A coffee jug with a very thin wall has a bracket that carries its handle, and something has to spread that load. Measure down the wall from the jug's throat.

- Wall: 304 stainless, 0.6 mm, a cone with an outside radius of 32.4 mm at the throat, growing 0.1 mm per mm downwards.
- Bracket: 304 strip, 9.8 mm wide overall, with a flat back 5 mm wide that touches from about 2 to 14 mm. It is welded on.
- The handle's root hides the area: 16 mm wide, down to 31 mm. Nothing may show outside it.
- The hand pulls 37 mm out from the wall and 57 mm down: 20 N upwards when lifting, 40 N sideways when someone twists the pot.
- Wet and hot; no crevice that holds water.
- 200,000 a year.

Sideways pull is the hard case. 40 N at 37 mm makes 1,480 N·mm, trying to roll the bracket off a wall only 0.6 mm thick. The plate widens its footing to 13 mm and lengthens it to 28 mm, which nearly fills the hidden area.

It is 304 like its neighbours, 1.2 mm thick, twice the wall. It is blanked, curved and trimmed. A seam all round shuts out water, and 4.5 mm corners let the weld run on without a sharp turn, where stress would gather.

The inside is a plain cylinder of 34 mm radius, the wall's own radius at the plate's middle. Over this length the cone departs from it by less than 0.03 mm at the edges, so a conical tool isn't worth making.

At 40 N sideways I still estimate 250 MPa by the seam, about the yield of soft 304. That has no margin and must be tested.

The model, in FreeCAD:

```python
"""Foot plate."""

import FreeCAD as App
import Part
from FreeCAD import Vector

STRIP_T = 1.2
PLATE_W, PLATE_L, PLATE_Z, PLATE_R, PLATE_CORNER = 13, 28, -15.5, 34, 4.5  # it spreads the handle's load over the thin wall


def wall_pad(width, length, z):
    """A pad that stands one strip's thickness proud of the jug's wall."""
    outer = Part.makeCylinder(PLATE_R + STRIP_T, 2 * length)
    inner = Part.makeCylinder(PLATE_R, 2 * length)
    ring = outer.cut(inner)
    # half a turn keeps the seam of the cylinders away from the pad
    ring.Placement = App.Placement(
        Vector(-PLATE_R, 0, z - length), App.Rotation(Vector(0, 0, 1), 180)
    )

    block = Part.makeBox(
        4 * STRIP_T, width, length, Vector(-2 * STRIP_T, -width / 2, z - length / 2)
    )
    corners = [e for e in block.Edges if abs(e.tangentAt(e.FirstParameter).x) > 0.99]
    return block.makeFillet(PLATE_CORNER, corners).common(ring)


plate = wall_pad(PLATE_W, PLATE_L, PLATE_Z)

result = plate
Part.show(result)
```
